Robot cables enter through an opening in the base, and this panel carries the arm's own connectors. The opening is 654 × 122 mm, in a flat land set back under the base's hood; a second panel for the user's plugs covers the part left of x = −73. From the opening's centre, M6 threads lie at x = −60 and 340, z = ±73. A power socket with a 42 × 58 mm body is centred at (110, 10), its M4 screws 42 mm above and below. A signal plug sits at (185, −35), and four brake-release buttons at z = 35 from x = 205, 32 mm apart; all have M16 threads and nuts. A 16 mm² protective earth lead from the pedestal is clamped under the panel's screw at (340, −73). Plugs are pulled by hand in a dusty hall. Forty are made a year.

This is a flat plate with accurate cut-outs, so it is laser cut from S235 in one pass and zinc plated; nothing needs bending. Plated steel also earths the signal plug's metal shell.

It measures 423 × 166 mm and starts at x = −71, which leaves 2 mm to the user's panel. Either panel can then come off with its own cables still connected to it. Under the mounting screw at (340, −73) the earth lead would come loose with the panel, perhaps while the power plug is still live, so it gets a point of its own: a 9 mm hole at (250, −35). An M8 × 25 screw comes through it from behind and is fixed by a nut; a second nut in front clamps only the lead. The lead's designer is asked to end it there, with an M8 lug and 100 mm more length.

The thickness is 4 mm. The power socket's M4 screws are tapped straight into it and get almost six turns, so no loose nuts are needed behind the heaviest plug. The panel also sits back under the hood, which protects its edge.

The socket's cut-out is 44 × 60 mm, 1 mm larger all round than the body. The M16 fittings get 16.5 mm holes, and between two buttons 15.5 mm of plate remain.

The part in build123d (millimetres):

```python
"""Connector panel. The origin is the opening's centre; X is the brief's x, Y is its z, and the plate's back lies at Z = 0."""

import math
from build123d import *

def shifted(points, x, y):
    return [(px + x, py + y) for px, py in points]


CLEAR = {3: 3.4, 4: 4.5, 5: 5.5, 6: 6.6, 8: 9, 10: 11, 12: 13.5, 16: 17.5, 20: 22, 24: 26}  # ISO 273 medium
PANEL_SIZE = (704, 166)
PANEL_SEAM = -72  # between the user's plate and the arm's own
PANEL_SCREWS = [(x, z) for x in (-340, PANEL_SEAM - 12, PANEL_SEAM + 12, 340) for z in (-73, 73)]
PANEL_PLUGS, PANEL_ROUND = [(-225, 10), (110, 10)], (185, -35)
PANEL_AIR, PANEL_BUTTONS = [(-130, 35), (-100, 0), (-130, -35)], [(205 + 32 * k, 35) for k in range(4)]
PANEL_EARTH = (250, -35)  # an M8 screw of its own, so that the earth lead stays on when the panel comes off
PLUG_HOLE, PLUG_SCREWS = (44, 60), [(0, 42), (0, -42)]
ADD = Mode.ADD
CUT = Mode.SUBTRACT
ORIGIN = [(0, 0)]


def wrap(*circles):
    """A face whose outline runs anticlockwise from circle to circle (x, y, r); a negative r is a hollow."""
    spans = []
    for (ax, ay, ar), (bx, by, br) in zip(circles, circles[1:] + circles[:1]):
        heading = math.atan2(by - ay, bx - ax) + math.asin((ar - br) / math.hypot(bx - ax, by - ay))
        out = Vector(math.sin(heading), -math.cos(heading))
        spans.append((Vector(ax, ay) + out * ar, Vector(bx, by) + out * br))
    edges = []
    for (a, b), (c, _) in zip(spans, spans[1:] + spans[:1]):
        edges.append(Edge.make_line(a, b))
        if (c - b).length > 1e-6:
            edges.append(Edge.make_tangent_arc(b, b - a, c))
    return Face(Wire(edges))


def outline(*points):
    """A face through corners (x, y), or (x, y, r) where the corner is rounded."""
    if sum(a[0] * b[1] - b[0] * a[1] for a, b in zip(points, points[1:] + points[:1])) < 0:
        points = points[::-1]
    circles = []
    for before, here, after in zip(points[-1:] + points[:-1], points, points[1:] + points[:1]):
        corner, radius = Vector(*here[:2]), here[2] if len(here) > 2 else 0
        back, on = (Vector(*before[:2]) - corner).normalized(), (Vector(*after[:2]) - corner).normalized()
        centre = corner + (back + on) * (radius / abs(on.cross(back).Z)) if radius else corner
        circles.append((centre.X, centre.Y, math.copysign(radius, on.cross(back).Z)))
    return wrap(*circles)


def oblong(x0, x1, y0, y1, r=0):
    return outline((x0, y0, r), (x1, y0, r), (x1, y1, r), (x0, y1, r))


def panel(size, r=0, at=(0, 0)):
    return oblong(at[0] - size[0] / 2, at[0] + size[0] / 2, at[1] - size[1] / 2, at[1] + size[1] / 2, r)


def pad(face, z0, z1, draft=0, edge=0, mode=ADD, on=Plane.XY):
    """Extrudes a sketch from z0 to z1; it narrows by the draft, and its far edge is rounded, or chamfered by a negative size."""
    with BuildPart() as feature:
        extrude(face, abs(z1 - z0), dir=(0, 0, 1), taper=draft)
        if edge:
            (fillet if edge > 0 else chamfer)(feature.faces().sort_by(Axis.Z)[-1].outer_wire().edges(), abs(edge))
    add(on.location * Pos(0, 0, z0) * (feature.part if z1 > z0 else feature.part.mirror(Plane.XY)), mode=mode)


def boss(d, z0, z1, at=ORIGIN, on=Plane.XY, mode=ADD):
    with Locations(*[on.location * Pos(x, y, (z0 + z1) / 2) for x, y in at]):
        Cylinder(d / 2, abs(z1 - z0), mode=mode)


def bore(d, z0, z1, at=ORIGIN, on=Plane.XY):
    boss(d, z0, z1, at, on, CUT)


def plate(face, t, holes=(), cuts=()):
    """A flat piece from z = 0 to t, with holes (diameter, places) and cut-outs."""
    with BuildPart() as part:
        pad(face, 0, t)
        for d, places in holes:
            bore(d, 0, t, places)
        for cut in cuts:
            pad(cut, 0, t, mode=CUT)
    return part.part


x0 = PANEL_SEAM + 1
x1 = PANEL_SIZE[0] / 2

within = lambda places: [p for p in places if x0 < p[0] < x1]
holes = [(CLEAR[6], within(PANEL_SCREWS)), (16.5, within(PANEL_AIR + [PANEL_ROUND] + PANEL_BUTTONS)), (4, shifted(PLUG_SCREWS, *within(PANEL_PLUGS)[0])), (CLEAR[8], [PANEL_EARTH])]

result = plate(oblong(x0, x1, -PANEL_SIZE[1] / 2, PANEL_SIZE[1] / 2, 6), 4, holes, [panel(PLUG_HOLE, 3, within(PANEL_PLUGS)[0])])
```
